- Backbone of a welding robot's radial arm; everything hangs under it, and it slides on two fixed guide blocks.
- Datum: cheeks' column-side face x = 0, middle plane y = 0.
- On top: profile rail 12 mm wide, x = 70 to 290, M3 every 25 mm from x = 80. Blocks 27 mm wide pass 3 mm above the rail's foot.
- Below, M3 each: cheeks at x = 26, 42, 80, y = ±21; three screw bearers at x = 96.5, 222.8, 259.5, y = ±11; junction block at x = 57, 73, y = 0. Motor housing ends at x = 316.
- Cable bush for a 9 mm hole in a 3 mm wall at x = 58, y = -11; M5 x 0.5 sensor at x = 84, y = 10.
- Load: 120 N down at x = -140; nearest block centre up to x = 170.
- 100 a year.

The load bends the plate with 120 × 310 mm = 37 N m at the nearest block. I make it 48 mm wide and 7 mm thick, with 6 mm left under the rail. Even without counting the steel rail that gives about 110 MPa through a screw hole, under half the yield of 6061-T6.

The rail lies in a seat 12.1 mm wide and 1 mm deep, which keeps it straight. The seat and nearly all holes are milled from flat bar in one set-up, so rail and screw bearers line up.

The blocks pass 2 mm above the surface, so the bearers' screws at y = ±11 are countersunk. The cheeks' screws lie outside the blocks and keep ordinary heads. The cable hole is counterbored from below to leave the 3 mm wall that its bush needs. At 325 mm the plate covers the motor housing.

CAD program (CadQuery, mm):

```python
"""Top plate. Its column-side end, the brief's x = 0, lies at x = -36 here: take 36 off each x of the brief."""

import cadquery as cq

SCREW_L = 115
THRUST_T = 11.5  # a pair of 686 bearings and the rib between them
GUIDE_W = 12
GUIDE_PITCH = 25
SLIDE_Z, SLIDE_T, SLIDE_X, SLIDE_W = -155, 6, (-36, 289), 48  # top plate; the guide lies on SLIDE_Z
SLIDE_UNDER = SLIDE_Z - SLIDE_T
SLIDE_GUIDE_X = 144
SLIDE_SHOULDER_X = 181
TAIL_T = 11
BEARER_SIDE = 11
SLIDE_MOTOR_X = 222
CHEEK_T = 6
SLIDE_CABLE = (22, -11)
JUNCTION_X = (16, 42)
HEAD_W = SLIDE_W - 2 * CHEEK_T
CLEARANCE = {2: 2.4, 3: 3.4, 4: 4.5, 5: 5.5, 6: 6.6}
SENSOR_D = 5
GROMMET_HOLE = 9
GROMMET_WALL = 3
SIDES = (1, -1)

TAIL_X = SLIDE_SHOULDER_X - SCREW_L
SLIDE_GUIDE_SCREWS = [(SLIDE_GUIDE_X + k * GUIDE_PITCH, 0) for k in range(-4, 5)]
JUNCTION_SCREWS = [(x, 0) for x in (JUNCTION_X[0] + 5, JUNCTION_X[1] - 5)]
TAIL_SCREWS = [(TAIL_X - TAIL_T / 2, side * BEARER_SIDE) for side in SIDES]
THRUST_SCREWS = [(SLIDE_SHOULDER_X + THRUST_T / 2, side * BEARER_SIDE) for side in SIDES]
BEARER_SCREWS = [(SLIDE_MOTOR_X + 1.5, side * BEARER_SIDE) for side in SIDES]
CHEEK_SCREWS = [(x, side * (HEAD_W + CHEEK_T) / 2) for side in SIDES for x in (-10, 6, 44)]
SLIDE_SENSOR = (48, 10)  # passes under the front guide block as the torch backs away from the column

length = SLIDE_X[1] - SLIDE_X[0]
middle = (SLIDE_X[0] + SLIDE_X[1]) / 2

plate = (
    cq.Workplane("XY", origin=(0, 0, SLIDE_Z + 1))
    .moveTo(middle, 0)
    .rect(length, SLIDE_W)
    .extrude(-(SLIDE_T + 1))
    .edges("|Z")
    .fillet(1)
)

# seat of the guide
plate = plate.moveTo(middle, 0).rect(length, GUIDE_W + 0.1).cutBlind(-1)

plate = (
    plate
    .pushPoints(SLIDE_GUIDE_SCREWS + JUNCTION_SCREWS)
    .hole(3)
    .pushPoints(TAIL_SCREWS + THRUST_SCREWS + BEARER_SCREWS)
    .cskHole(CLEARANCE[3], 2.24 * 3, 90)
    .pushPoints(CHEEK_SCREWS)
    .hole(CLEARANCE[3])
    .pushPoints([SLIDE_CABLE])
    .hole(GROMMET_HOLE)
    .pushPoints([SLIDE_SENSOR])
    .hole(SENSOR_D)
)

grommet = (
    cq.Workplane("XY", origin=(*SLIDE_CABLE, SLIDE_UNDER))
    .circle(GROMMET_HOLE / 2 + 1)
    .extrude(SLIDE_T + 1 - GROMMET_WALL)
)

result = plate.cut(grommet)
```
